A tracked slope mower hangs its two track units on beams that run across the chassis. Design that beam.

- It passes through both chassis side plates, whose outer faces are 309 mm from the machine's middle. Their openings will be cut to suit.
- Each end meets a flat steel pad, 104 × 50 mm, whose inner face is 338 mm from the middle. The track unit bolts to the pad.
- On the rear one of the two beams, a battery tray rests 20 mm above the beam's axis. Tabs for a belly plate sit flush 20 mm below the axis.
- Worst load: the whole fuelled mower, 2.3 kN, lands on one end, at the track's middle 420 mm out.
- Mud, water and hosing.
- 400 a year.

The tray and the tabs set the top and bottom faces 40 mm apart, so a 40 mm square tube fits without packing. I use S235 box section with a 2 mm wall and 4 mm corners, sawn to 676 mm. That length just fills the space between the two pads.

The worst moment is at the side plate: 2,300 N × (420 − 309) mm = 255 N m. The section modulus is about 3,470 mm³, so the stress is about 74 MPa, a third of yield. That leaves room for shock and for the welds.

A square section also can't turn in its openings while it is being welded. There are no holes or shaped ends, so one saw stop makes every piece.

CAD program (CadQuery, mm):

```python
"""Cross beam."""

import cadquery as cq

TRACK_X = 420
AXLE_L = 132
INNER_T = 4
INNER_X = TRACK_X - AXLE_L / 2 - INNER_T
BEAM, BEAM_WALL, BEAM_R = 40, 2, 4
PAD = (104, 50, 12)
length = 2 * (INNER_X - PAD[2])
side = BEAM
wall = BEAM_WALL
corner = BEAM_R

outer = cq.Workplane("XY").box(side, side, length).edges("|Z").fillet(corner)
bore = (
    cq.Workplane("XY")
    .box(side - 2 * wall, side - 2 * wall, length)
    .edges("|Z")
    .fillet(corner - wall)
)

result = outer.cut(bore)
```
